An underwater vehicle carries its tail on a slim boom that rises aft at 15°. This part is the boom's backbone. Distances run along it from its front end.

- Front socket: 79.1 mm bore, from 0 to 54 mm. It has 4.5 mm screw holes at 18 and 42 mm, at the bottom and 30° above the horizontal on each side.
- Tail socket: 79.3 mm bore, from 491 to 584 mm, where it bottoms. It has four 4.6 mm holes at 539 mm: one on each side, and one 30° either side of the bottom.
- An M10 eye bolt for a tag line stands on top at 204 mm.
- Two 10 mm control rods and two cables pass through: keep at least 65 mm clear inside.
- Load: 880 N up or down, 740 mm aft of the front end, measured level.
- Flooded with sea water, to 200 m.
- Screws and eye bolt are stainless steel. The tube has no anode of its own: the frame's zinc anodes protect it through bare metal in the front socket.
- 12 a year.

The tube is a cantilever. At the front socket's mouth the load acts 688 mm away: 880 × 0.688 = 605 N m.

I use aluminium 6061-T6 tube, 80 mm outside with a 4 mm wall. The 72 mm bore leaves room for rods and cables. Drawn tube isn't true enough for the sockets, so a 79 mm seat is turned on each end, 55 mm long in front and 96 mm behind. On that seat the section modulus is 15,000 mm³, which gives 40 MPa. Beside a screw hole it may triple to 120 MPa, well inside the alloy's strength.

All screws thread straight into the wall: M4 in 3.5 mm at the seats, M10 in 4 mm on top. The M10 has fewer than three turns of thread, enough for a tag line but not for lifting. Holes are drilled and tapped in a jig, and the tube is anodised against the sea. The front seat is masked and stays bare, so that the tube is joined to the frame's anodes.

The part in OpenSCAD (millimetres):

```openscad
/* Boom tube, drawn along z with its top on +y. Its front end lies at z = 6, so places along it are 6 more here than in the brief. */

$fn = 192;

HUB_LENGTH = 60;
BOOM_D = 80;
BOOM_WALL = 4;
BOOM_SEAT = 79;
BOOM_SPAN = [6, 590];
HUB_SCREWS = [24, 48];
TAIL_SOCKET_S = 497;
TAIL_SCREW_S = 545;
EYE_BOLT_S = 210;
BOOM_BORE = BOOM_D - 2 * BOOM_WALL;
SCREW_D = 4;
EYE_BOLT_D = 10;
CHAMFER = 0.8;
eps = 0.01;

// Revolves the profile about z
module boom_tube() {
    bore = BOOM_BORE / 2;
    seat = BOOM_SEAT / 2;
    front = BOOM_SPAN[0];
    rear = BOOM_SPAN[1];
    // both seats are turned: tube as it comes is 0.6 off
    rotate_extrude()
        polygon([
            [bore, front],
            [seat - CHAMFER, front],
            [seat, front + CHAMFER],
            [seat, HUB_LENGTH + 1],
            [BOOM_D / 2, HUB_LENGTH + 1],
            [BOOM_D / 2, TAIL_SOCKET_S - 3],
            [seat, TAIL_SOCKET_S - 3],
            [seat, rear - CHAMFER],
            [seat - CHAMFER, rear],
            [bore, rear]
        ]);
}

// A hole through the wall at s along the tube, its angle counted from +x
module wall_hole(d, s, angle, outer_d) {
    depth = BOOM_WALL + 1;
    rotate([0, 0, angle])
        translate([outer_d / 2 - depth, 0, s])
            rotate([0, 90, 0])
                cylinder(d = d, h = depth + eps);
}

difference() {
    boom_tube();

    // hub screws
    for (s = HUB_SCREWS, angle = [30, 150, 270])
        wall_hole(SCREW_D, s, angle, BOOM_SEAT);

    // eye bolt, on top
    wall_hole(EYE_BOLT_D, EYE_BOLT_S, 90, BOOM_D);

    // tail screws, their angles counted from the top
    for (angle = [-150, -90, 90, 150])
        wall_hole(SCREW_D, TAIL_SCREW_S, 90 + angle, BOOM_SEAT);
}
```
